Design the rear end of a survey drone's hull, which carries the pusher motor and the rear leg; 30 are needed a year. Measure from the hull joint and the motor's axis. At the joint the hull is about 147 mm wide and 132 mm high, with 4 mm dowels 65 mm to each side and 2 mm above the axis; it tapers to about 64 x 67 mm at 157 mm aft.

The motor, 50 mm across and 58 mm long, stands on a 76 mm round plate that comes in from the joint. The plate's rear face lies 95 mm aft, with four M3 screws on a 66 mm circle. Air comes through four 15 mm vents in the plate, their centres 21 mm from the axis. Allow for 80 N of thrust and 2.4 N m, and let cooling air out round the motor.

The leg's flange, 48 x 54 mm, meets the cone 70 mm below the axis and 34 mm aft, with M4 screws 17 mm to each side and a tenon 8 x 28 mm, 22 mm high. A landing puts 300 N up the 253 mm leg and 90 N across its foot.

The cone joins a curved skin to two loaded seats. I sinter it from PA12, so that the 1.5 mm shell, frames and bosses come as one piece without tools.

A 3 mm wall stands at the motor plate's place. Its 58 mm hole leaves the plate's vents open and 4 mm round the motor, and the shell's rear rim leaves about 5 mm or more, so air can leave there. Thrust pulls the plate forward off this wall, about 20 N a screw, so each screw gets a threaded insert in a boss 9 mm long.

The leg's side load makes 90 x 0.253 = 23 N m. A mortise 22.5 mm deep takes the tenon; even without help from the flange its peak pressure is about 10 MPa. Walls of nearly 7 mm stand beside it, on a pad 17 mm thick with two M4 inserts. A 3 mm hoop above the pad spreads the load round the shell. Its 94 mm bore, like the 112 x 96 mm opening at the joint, lets the motor plate pass.

The part in build123d (millimetres):

```python
"""Tail cone. x runs to the left, y aft and z up; the hull joint lies at y = 428, and the motor's axis at x = 0, z = 323."""

import functools
import math
from bisect import bisect
from itertools import accumulate
from build123d import *

BOND = 0.15  # glue line between bonded pieces
DRAFT = 1.2  # of the hull's and the booms' sides, from their widest line
WING_Z, DIHEDRAL, INCIDENCE = 361, 5, 2.5
WING_ROWS = [
    (50, -288, 410, 0, 0.18, 0.92), (100, -275, 410, 0, 0.36, 0.88), (125, -249, 406, 0, 0.46, 0.88), (155, -219, 402, 0, 0.55, 0.89),
    (240, -168, 393, 0, 0.75, 0.94), (340, -138, 385, 0, 0.9, 0.98), (480, -111, 376, 0, 1, 1), (655, -81, 365, 0, 1, 1),
    (760, -62, 358, 0, 1, 1), (1000, -18, 358, 0, 1, 1), (1400, 56, 358, 0, 1, 1), (1750, 123, 358, 0, 1, 1), (1900, 151, 358, 0, 1, 1),
    (2020, 192, 369, 17, 1, 1), (2120, 248, 388, 38, 1, 1), (2200, 312, 410, 64, 1, 1), (2246, 364, 430, 87, 1, 1), (2266, 414, 441, 100, 1, 1)]
WING_FOIL = {1: (0.205, 0.205, 0.205), -1: (0.14, 0.045, 0.02)}  # upper and lower surface: weights at nose, middle and tail
WING_EDGE, WING_SKINS = 0.5, {1: 0.6, -1: 0.5}
ROOT_S = 155
NOSE_Y, NOSE_Z, DROOP = -300, 290, 3.5
HULL_ROWS = [
    (-887, 3, -5, 5, 0, 2.2, 2.6), (-873, 10, -9, 26, 0, 2.2, 3.2), (-850, 19, -13, 49, 0, 2.3, 4), (-820, 29, -17, 62, 0, 2.5, 4.6),
    (-720, 53, -32, 77, 0, 2.8, 5.4), (-600, 74, -49, 88, 0, 3, 6), (-470, 89, -66, 95, 0, 3.3, 6), (-270, 100, -85, 100, 0, 3.8, 6),
    (0, 104, -98, 104, 0, 4.5, 6), (200, 103, -102, 104, 0, 4.5, 6), (440, 98, -99, 88, 0, 4, 6), (580, 91, -95, 74, 0, 3.5, 5.4),
    (710, 77, -82, 56, -5, 3, 3.6), (810, 55, -67, 36, -13, 2.6, 3), (865, 39, -58, 22, -18, 2.3, 2.4), (895, 29, -53, 9, -22, 2.1, 2.1)]
HULL_WALL = 1.5
BLEND_ROWS = [(-274, 81, 87), (-262, 66, 103), (-245, 55, 108), (-220, 45, 114), (-180, 36, 118), (-120, 30, 125), (20, 30, 125), (70, 38, 112), (105, 53, 90),
              (124, 68, 74)]  # y, where the root blend leaves the hull's top, where it meets the wing's
SPLIT_Y, CONE_Y, HULL_END_Y = 52, 428, 585  # the wing-box is printed in three lengths
PUSHER_Y = 602
PUSHER_Z = 323
WING = Pos(0, 0, WING_Z) * Rot(0, -DIHEDRAL, 0) * Rot(-INCIDENCE, 0, 0)
HULL = Pos(0, NOSE_Y, NOSE_Z) * Rot(DROOP, 0, 0)
OVER = Rot(180, 0, 0)
AFT = Rot(-90, 0, 0)
LAP = 12
UNDER_SKIN = 0.05  # what is bonded inside a formed skin lies this far under it
TAPE_W, TAPE_T = 25, 0.25  # glass tape laid in epoxy behind the seam of two skins
LINER_T = 3  # rigid foam under the wing's skins keeps them from buckling
GLUED = 2 * BOND  # on the diameter of a printed hole that something is bonded into
INSERTS = {3: 5, 4: 8}  # heat-set inserts: length by thread, in a hole of d + 1
DOWEL_D, DOWEL_L = 4, 12
ROOT_LAP_BACK = 370
PUSH = dict(d=50, h=58, base=7, bolts=30, screw=4, hub_bolts=18, hub_screw=3, shaft=8, hub=28, hub_t=10, pilot=8)  # 44 mm stator
BULKHEAD_Y = 523
BULKHEAD_D = 76
BULKHEAD_BOLTS = 66
PUSH["spacer"] = PUSHER_Y - PUSH["hub_t"] / 2 - BULKHEAD_Y - PUSH["h"]
FRAME_T = 3
FLOOR_Z = 234
SPLIT_DOWELS = {SPLIT_Y: (88, 290), CONE_Y: (65, 325)}
FOOT_Y = 462
FOOT_Z = 253
FOOT_W = 48
FOOT_L = 54
FOOT_BOLT_X = 17
CORE_T, CORE_TENON = 8, (28, 22)  # plate in the rear leg, from the ground up to its tenon in the tail cone


def flip(place):
    """The same place on the other side of the aircraft, for a mirrored piece or one that is symmetric about its own YZ plane."""
    plane, other = Plane(place), lambda v: Vector(-v.X, v.Y, v.Z)
    return Plane(other(plane.origin), -other(plane.x_dir), other(plane.z_dir)).location


def both(*places):
    """Left places, then the right ones."""
    return [*places, *map(flip, places)]


def spot(place, x=0.0, y=0.0, z=0.0):
    return (place * Pos(x, y, z)).position


def block(x0, x1, y0, y1, z0, z1):
    return Solid.make_box(x1 - x0, y1 - y0, z1 - z0, Plane((x0, y0, z0)))


def rod(place, d, z0, z1):
    """A cylinder along the z of a place."""
    return Solid.make_cylinder(d / 2, z1 - z0, Plane(place * Pos(0, 0, z0)))


def prism(sketch, z0, z1):
    return Solid.extrude(Pos(0, 0, z0) * sketch.face(), (0, 0, z1 - z0))


def pocket(x0, x1, y0, y1, r, z0, z1):
    """A block whose upright edges are rounded."""
    with BuildSketch() as plan:
        with Locations(((x0 + x1) / 2, (y0 + y1) / 2)):
            RectangleRounded(x1 - x0, y1 - y0, r)
    return prism(plan.sketch, z0, z1)


def window(half, z0, z1, r, y0, y1):
    """A rounded opening through a frame that stands across the hull."""
    return Rot(90, 0, 0) * pocket(-half, half, z0, z1, r, -y1, -y0)


def row_at(rows, at):
    """The row at any place, on curves that pass through the given rows and never overshoot them."""
    rates = [[(v - u) / (b[0] - a[0]) for u, v in zip(a, b)] for a, b in zip(rows, rows[1:])]
    slopes = [rates[0], *([2 * p * q / (p + q) if p * q > 0 else 0 for p, q in zip(a, b)] for a, b in zip(rates, rates[1:])), rates[-1]]
    k = min(max(bisect([r[0] for r in rows], at) - 1, 0), len(rows) - 2)
    h = rows[k + 1][0] - rows[k][0]
    t = (at - rows[k][0]) / h
    return [(1 + 2 * t) * (1 - t) ** 2 * a + t * (1 - t) ** 2 * h * p + t * t * (3 - 2 * t) * b + t * t * (t - 1) * h * q
            for a, b, p, q in zip(rows[k], rows[k + 1], slopes[k], slopes[k + 1])]


def stations(rows, start, end, step):
    """Places for a loft's sections, closer together where the sizes change quickly."""
    fine = [row_at(rows, start + (end - start) * k / 200) for k in range(201)]
    run = [0, *accumulate(math.hypot((b[0] - a[0]) / 4, max(abs(v - u) for u, v in zip(a[1:4], b[1:4]))) for a, b in zip(fine, fine[1:]))]
    count = max(round(run[-1] / step), 1)
    ends = (0.2, 0.55, 1.5) if count > 3 else ()  # more of them at each end keep the loft from waving there
    marks = [(bisect(run, s := run[-1] * k / count) - 1, s) for k in sorted([*range(1, count), *ends, *(count - k for k in ends)])]
    return [start, *(fine[i][0] + (end - start) / 200 * (s - run[i]) / (run[i + 1] - run[i]) for i, s in marks), end]


def curve(points):
    return Edge.make_spline([Vector(p) for p in points], parameters=list(range(len(points))))


def outline(*runs):
    """A closed wire: a spline through each run of points, and a line across each gap between two runs."""
    edges = []
    for run, following in zip(runs, (*runs[1:], runs[0])):
        edges += [curve(run)] if len(run) > 1 else []
        if (Vector(run[-1]) - Vector(following[0])).length > 1e-6:
            edges.append(Edge.make_line(run[-1], following[0]))
    return Wire(edges)


def arch(half, high, n, count, lean=0.0):
    """Points of half a superellipse, from +half over high to -half. n: 2 an ellipse, 6 nearly square."""
    points = []
    for k in range(count + 1):
        c, s = math.cos(math.pi * k / count), math.sin(math.pi * k / count) * (0 < k < count)
        r = (abs(c) ** n + s ** n) ** (-1 / n)
        points.append(((half - lean * abs(high) * r * s) * r * c, high * r * s))
    return points


def inset_row(rows, y, inset):
    """A hull or boom row, drawn in by a wall."""
    row, a, b = row_at(rows, y), row_at(rows, y - 0.5), row_at(rows, y + 0.5)
    return [y, *(row[i] - sign * inset * math.hypot(1, b[i] - a[i]) for i, sign in ((1, 1), (2, -1), (3, 1))), *row[4:]]


def shell_arch(rows, y, inset, side, count):
    _, half, bottom, top, mid, above, below = inset_row(rows, y, inset)
    high, n = (top - mid, above) if side > 0 else (bottom - mid, below)
    return [(x, y, mid + z) for x, z in arch(half, high, n, count, math.tan(math.radians(DRAFT)))]


def hull(y0, y1, inset=0.0):
    """The whole hull between two stations, or the room that a wall leaves in it."""
    return Solid.make_loft([outline(shell_arch(HULL_ROWS, y, inset, 1, 20), shell_arch(HULL_ROWS, y, inset, -1, 20)[::-1]) for y in stations(HULL_ROWS, y0, y1, 8)])


def hull_top(x, y):
    """The place on the hull's top, in the hull's frame, with z along the surface's normal."""
    def height(x, y):
        _, half, _, top, mid, n, _ = row_at(HULL_ROWS, y)
        return mid + (top - mid) * (1 - (abs(x) / (half - math.tan(math.radians(DRAFT)) * 0.9 * (top - mid))) ** n) ** (1 / n)
    along, across = Vector(0, 1, height(x, y + 0.5) - height(x, y - 0.5)), Vector(1, 0, height(x + 0.5, y) - height(x - 0.5, y))
    return Plane((x, y, height(x, y)), across, across.cross(along)).location


class Foil:
    """A lifting surface. Its sections are drawn as (y, height over the chord) and set in space by place(s, y, height)."""

    def __init__(self, rows, weights, edge, skins, place, inside=False):
        """edge: half the trailing edge's thickness; skins: the wall on each side; inside: insets count from the skins' inner faces."""
        self.rows, self.weights, self.edge, self.skins, self.place, self.inside = rows, weights, edge, skins, place, inside

    def edges(self, s):
        return row_at(self.rows, s)[1:3]

    def height(self, s, y, side, inset=0.0):
        """Of the upper (1) or lower (-1) surface, or of a surface that lies inset under it."""
        if inset:
            inset += self.skins[side] if self.inside else 0
            return self.height(s, y, side) - side * inset * math.hypot(1, (self.height(s, y + 0.05, side) - self.height(s, y - 0.05, side)) * 10)
        _, lead, trail, rise, nose, full = row_at(self.rows, s)
        u, (a, b, c) = max((y - lead) / (trail - lead), 0), self.weights[side]
        weight = a * (nose if side > 0 else full) * (1 - u) ** 2 + full * (2 * b * u * (1 - u) + c * u * u)
        return rise + side * ((trail - lead) * math.sqrt(u) * (1 - u) * weight + self.edge * u)

    def run(self, s, side, inset=0.0, front=None, back=None):
        lead, trail = self.edges(s)
        v0, v1 = math.sqrt(2.4 * inset if front is None else front), math.sqrt((trail if back is None else back) - lead)
        return [(y := lead + (v0 + (v1 - v0) * k / 14) ** 2, self.height(s, y, side, inset)) for k in range(15)]

    def closes(self, s, inset):
        """Where the room under a wall has narrowed to 1.5 mm, ahead of the trailing edge."""
        lead, trail = self.edges(s)
        wide, narrow = lead + 0.4 * (trail - lead), trail
        for _ in range(24):
            y = (wide + narrow) / 2
            wide, narrow = (y, narrow) if self.height(s, y, 1, inset) - self.height(s, y, -1, inset) > 1.5 else (wide, y)
        return wide

    def section(self, s, inset=0.0, front=None, back=None):
        back = self.closes(s, inset) if inset and back is None else back
        return outline(*([self.place(s, *p) for p in self.run(s, side, inset, front, back)[::side]] for side in (1, -1)))

    def solid(self, s0, s1, inset=0.0, front=None, back=None, step=16):
        """The whole surface between two stations, or the room that a wall leaves in it: from front behind the leading edge to y = back."""
        return Solid.make_loft([self.section(s, inset, front, back) for s in stations(self.rows, s0, s1, step)])

    def middle(self, s, y):
        return (self.height(s, y, 1) + self.height(s, y, -1)) / 2

    def lining(self, s, side, wall):
        """Points of a skin's inner face, from the leading edge aft."""
        outer, sweep = self.run(s, side), self.edges(s + 0.5)[0] - self.edges(s - 0.5)[0]
        inner = [(outer[0][0] + wall * math.hypot(1, sweep), 0)]
        for y, h in outer[1:-1]:
            slope = abs(self.height(s, y + 0.05, side) - h) * 20 * (y < outer[8][0])
            inner.append((y + wall * math.hypot(1, sweep) * slope / math.hypot(1, slope), h - side * wall / math.hypot(1, slope)))
        return [self.place(s, *p) for p in (*inner, (outer[-1][0], 0))]

    def skin(self, s0, s1, side):
        """The upper or lower skin, whose rim lies in the chord plane."""
        return Solid.make_loft([outline([self.place(s, *p) for p in self.run(s, side)], self.lining(s, side, self.skins[side])[::-1]) for s in stations(self.rows, s0, s1, 16)])

    def liner(self, s0, s1, side, front, back=None):
        """The foam under a skin: from front behind the leading edge to y = back, or else scarfed into the trailing edge."""
        def section(s):
            end, tip = back or self.closes(s, UNDER_SKIN + LINER_T), self.edges(s)[1] - 6
            outer, inner = ([self.place(s, *p) for p in self.run(s, side, inset, front, end)] for inset in (UNDER_SKIN, UNDER_SKIN + LINER_T))
            return outline(outer, *([] if back else [[self.place(s, tip, self.middle(s, tip) + side * 0.1)]]), inner[::-1])

        return Solid.make_loft([section(s) for s in stations(self.rows, s0, s1, 16)])

    def tape(self, s0, s1):
        """The strip that lies round the inside of the leading edge, on both skins."""
        def across(s, depth):
            upper, lower = (curve(self.lining(s, side, self.skins[side] + depth)) for side in (1, -1))
            along = lambda face, steps: [face.position_at(TAPE_W / 8 * k / face.length) for k in steps]
            return along(upper, (4, 3, 2, 1, 0)) + along(lower, (1, 2, 3, 4))

        return Solid.make_loft([outline(across(s, 0.1), across(s, 0.1 + TAPE_T)[::-1]) for s in stations(self.rows, s0, s1, 16)])


wing, wing_inside = (Foil(WING_ROWS, WING_FOIL, WING_EDGE, WING_SKINS, lambda s, y, h: (s, y, h), inside) for inside in (False, True))


def square(circle):
    """Four places on a bolt circle, at the corners of a square."""
    return [Pos(x * circle / math.sqrt(8), y * circle / math.sqrt(8), 0) for x in (-1, 1) for y in (-1, 1)]


PUSH_MOTOR = Pos(0, BULKHEAD_Y, PUSHER_Z) * AFT
BULKHEAD_SEATS = [PUSH_MOTOR * p * OVER for p in square(BULKHEAD_BOLTS)]
FOOT_SEATS = both(Pos(FOOT_BOLT_X, FOOT_Y, FOOT_Z) * OVER)
HULL_DOWELS = {y: both(Pos(x, y, z) * AFT) for y, (x, z) in SPLIT_DOWELS.items()}


def insert_hole(place, d):
    return rod(place, d + 1, -INSERTS[d] - 2.5, 0.01)


def holes(places, d, z0, z1):
    return [rod(place, d, z0, z1) for place in places]


def root_blend():
    """The fairing in which the wing's top flows into the hull's; its edges lie just under both."""
    def on(surface, across, y):
        point = surface(across, 2 * y - surface(across, y).Y)
        return Vector(point.X, y, point.Z - 0.25)

    tops = lambda x, y: spot(HULL * hull_top(x, y - NOSE_Y)), lambda s, y: spot(WING, s, y, wing.height(s, y, 1))
    sections = []
    for y, *reach in (row_at(BLEND_ROWS, y) for y in stations(BLEND_ROWS, BLEND_ROWS[0][0], BLEND_ROWS[-1][0], 10)):
        a, b = (on(top, across, y) for top, across in zip(tops, reach))
        leave, arrive = ((on(top, across + 0.5, y) - on(top, across - 0.5, y)) * (b.X - a.X) / 3 for top, across in zip(tops, reach))
        over = Edge.make_bezier(a, a + leave, b - arrive, b)
        sections.append(outline([over.position_at(k / 6) for k in range(7)], [(a + b) / 2 - (0, 0, 30)]))
    return Solid.make_loft(sections)


@functools.cache
def wing_roots():
    """The root blends with their bonding laps, and the room in them."""
    outer = wing.solid(60, ROOT_S, step=8).fuse(wing_inside.solid(ROOT_S - 5, ROOT_S + LAP, UNDER_SKIN, 9, ROOT_LAP_BACK))
    room = wing.solid(55, ROOT_S - 6, HULL_WALL, front=7, step=8).fuse(wing_inside.solid(ROOT_S - 7, ROOT_S + LAP + 1, UNDER_SKIN + HULL_WALL, 14, ROOT_LAP_BACK - 3))
    return [[WING * s, (WING * s).mirror(Plane.YZ)] for s in (outer, room)]


def hull_length(y0, y1, frames, roots=True):
    """A length of the wing-box's shell; frames is what stays standing in its room."""
    start, end = max(y0 - NOSE_Y - 12, 0), min(y1 - NOSE_Y + 12, HULL_ROWS[-1][0] - 1)
    outer, room = HULL * hull(start, end), HULL * hull(start - 1, end + 1, HULL_WALL)
    if roots:
        outer, room = outer.fuse(*wing_roots()[0]).fuse(*sides(root_blend())), room.fuse(*wing_roots()[1])
    return outer.intersect(block(-200, 200, y0, y1, 100, 500)).solids()[0].cut(room.cut(*frames))


def frame(y0, y1, half=84, z0=FLOOR_Z - 7, z1=384, r=8):
    return block(-104, 104, y0, y1, 150, 450).cut(window(half, z0, z1, r, y0 - 1, y1 + 1))


def sides(*solids):
    return [*solids, *(s.mirror(Plane.YZ) for s in solids)]


def xyz(v):
    return [round(c, 4) for c in v]


def lead(d, finish, body, corners):
    """A cable through corners, each rounded to a little over three diameters."""
    corners = [Vector(c) for c in corners]
    ways = [(b - a).normalized() for a, b in zip(corners, corners[1:])]
    through = [(corners[0], ways[0])]
    for corner, before, after in zip(corners[1:], ways, ways[1:]):
        back = max(3.2 * d * math.tan(math.radians(before.get_angle(after) / 2)), d)
        through += [(corner - before * back, before), (corner + after * back, after)]
    return {"d": d, "finish": f"{finish} rubber", "through": [[body, xyz(p), xyz(v)] for p, v in (*through, (corners[-1], ways[-1]))]}


seat = block(-70, 70, BULKHEAD_Y, BULKHEAD_Y + FRAME_T, 250, 400).cut(rod(PUSH_MOTOR, PUSH["d"] + 8, -1, 5))
pad = pocket(-FOOT_W / 2, FOOT_W / 2, FOOT_Y - FOOT_L / 2, FOOT_Y + FOOT_L / 2, 10, FOOT_Z, FOOT_Z + 17)
hoop = block(-90, 90, FOOT_Y - FRAME_T / 2, FOOT_Y + FRAME_T / 2, 240, 400).cut(rod(PUSH_MOTOR, BULKHEAD_D + 18, -80, 0))  # spreads the rear leg's load
mortise = block(-CORE_T / 2 - BOND, CORE_T / 2 + BOND, FOOT_Y - CORE_TENON[0] / 2 - BOND, FOOT_Y + CORE_TENON[0] / 2 + BOND, FOOT_Z - 1, FOOT_Z + CORE_TENON[1] + 0.5)
with BuildPart() as cone:
    add(hull_length(CONE_Y + BOND / 2, HULL_END_Y, [frame(CONE_Y - 1, CONE_Y + FRAME_T, 56, 272, 368, 30), *holes(HULL_DOWELS[CONE_Y], 9, -1, 9), seat, hoop,
                                               *holes(BULKHEAD_SEATS, 8, -9, 0)], roots=False))
    add([pad, pocket(-CORE_T / 2 - 7, CORE_T / 2 + 7, FOOT_Y - CORE_TENON[0] / 2 - 6, FOOT_Y + CORE_TENON[0] / 2 + 6, 6, FOOT_Z + 1, FOOT_Z + CORE_TENON[1] + 3)])
    add([*(insert_hole(p, 3) for p in BULKHEAD_SEATS), *(insert_hole(p, 4) for p in FOOT_SEATS), mortise,
         *holes(HULL_DOWELS[CONE_Y], DOWEL_D + GLUED, -1, DOWEL_L / 2 + 0.5)], mode=Mode.SUBTRACT)

result = cone.part
```
